Six round arms, 30 mm outside, leave a drone's hub between two flat plates whose inner faces are 40 mm apart. Each arm is gripped at two places 60 mm apart, and this part is one half of a grip, lying on its plate and facing its twin across the arm's axis. Measured from that axis, two M4 bolts pass through both plates 20 mm to either side. On the centreline an M4 screw comes through the plate to hold the part during assembly, and at one place per arm it must reach on into the tube. The rotor lifts with 147 N, 665 mm beyond the outer grip, which loads that grip with 147 × 665 / 60 + 147 = 1.8 kN. It works outdoors, in rain. We need 72,000 a year.

At this number one shape has to serve everywhere, so the half is symmetrical and fits above or below the arm, at either grip. I mill it from 6061 bar and anodise it against the weather.

It is 12 mm long and 49 mm wide. Over the tube's width, 1.8 kN presses with 1,800 / (30 × 12) = 5 MPa, which will not dent a thin tube. The bore is 30.1 mm, so the arm slides in while the bolts are slack. Each half stops 0.25 mm short of the axis, and this 0.5 mm gap lets the bolts close the grip on the tube.

The bolt holes are 4.5 mm, which leaves 2.7 mm of metal beside the bore. The crown is just under 5 mm thick and is tapped M4 right through. That is about seven turns of thread, and a longer screw can pass on into the tube and keep it from turning.

The model, in CadQuery:

```python
"""Root clamp. Half of a split clamp; a screw in its crown holds it on its plate, and in the inner lower half goes on into the tube and clocks it."""

import cadquery as cq

CLEAR = {2.5: 2.9, 3: 3.4, 4: 4.5, 5: 5.5, 6: 6.6}  # clearance holes
PLATE_GAP = 40
ROOT_CLAMP_L, ROOT_CLAMP_W, ROOT_BOLT_Y, ROOT_SPLIT = 12, 49, 20, 0.5
ARM_BORE = 30.1

arm = cq.Workplane("YZ").circle(ARM_BORE / 2).extrude(ROOT_CLAMP_L / 2, both=True)

clamp = (
    cq.Workplane("XY", origin=(0, 0, ROOT_SPLIT / 2))
    .box(ROOT_CLAMP_L, ROOT_CLAMP_W, (PLATE_GAP - ROOT_SPLIT) / 2, centered=(True, True, False))
    .edges("|X")
    .fillet(1)
    .cut(arm)
    .faces(">Z")
    .workplane(origin=(0, 0, PLATE_GAP / 2))
    .pushPoints([(0, -ROOT_BOLT_Y), (0, ROOT_BOLT_Y)])
    .hole(CLEAR[4], PLATE_GAP / 2 + 1)
    .pushPoints([(0, 0)])
    .hole(4, 9)
)

result = clamp
```
